- The iron core of a small relay coil: it pulls an armature in, stops it, and must let go when the current ends.
- Heights are from the upper face of the yoke plate that carries it.
- Yoke: 1.5 mm thick, with a 3 mm hole. A circuit board lies at height -4.3.
- Bobbin: its bore is 4.2 mm in the middle and 4.4 mm at the ends; its top is at 19.5. The core must keep it from lifting.
- Armature: flat iron. Pulled in, its underside lies level at 20.55. At rest it is tilted up by 2.5° about an edge 8 mm from the core's axis.
- A contact strip at another potential passes 5.1 mm from the axis, beside the top.
- The coil gives only 99 ampere-turns at 9 V when hot.
- Quantity 100,000 a year; winding up to 135 °C.

With 99 ampere-turns, the air gap decides the pull. At rest it is 8 x tan 2.5° = 0.35 mm on the axis. A pole wider than the shank lowers the gap's magnetic resistance. I make it 6.5 mm across, which gives 33 mm² against the shank's 12.6 mm², and leaves 1.85 mm to the contact strip.

The same head overlaps the bobbin's bore by about 1 mm all round and holds the bobbin down. It is 1.05 mm thick, which puts its top at the armature's closed height.

A flat pole could hold the armature by residual magnetism. The face is therefore domed to a radius of 150 mm, so its rim lies 0.035 mm low and only the middle touches. Nickel plating keeps off rust, but it is itself magnetic and adds no gap against sticking.

The 4 mm shank stands on the yoke. A 2.9 mm stub goes through the hole and is riveted to a 4.2 mm head, 2.1 mm above the board.

Low-carbon C10C steel suits cold heading and riveting, and is annealed to make it magnetically soft.

The model, in build123d:

```python
"""Core."""

from build123d import *

UP = (Align.CENTER, Align.CENTER, Align.MIN)
DOWN = (Align.CENTER, Align.CENTER, Align.MAX)
IRON_T = 1.5
CORE_D, POLE_D, POLE_T, POLE_DOME = 4, 6.5, 1.05, 150
STUB_D = 2.9
STUB_HEAD_D = 4.2
STUB_HEAD_T = 0.7
BOBBIN_L = 19.5
riveted = True

with BuildPart() as core:
    with Locations((0, 0, BOBBIN_L)):
        Cylinder(POLE_D / 2, POLE_T, align=UP)
    with Locations((0, 0, BOBBIN_L + POLE_T - POLE_DOME)):
        Sphere(POLE_DOME, mode=Mode.INTERSECT)
    Cylinder(CORE_D / 2, BOBBIN_L, align=UP)
    Cylinder(STUB_D / 2, IRON_T, align=DOWN)
    with Locations((0, 0, -IRON_T)):
        if riveted:
            Cylinder(STUB_HEAD_D / 2, STUB_HEAD_T, align=DOWN)
        else:
            Cylinder(STUB_D / 2, STUB_HEAD_T * (STUB_HEAD_D / STUB_D) ** 2, align=DOWN)

result = core.part
```
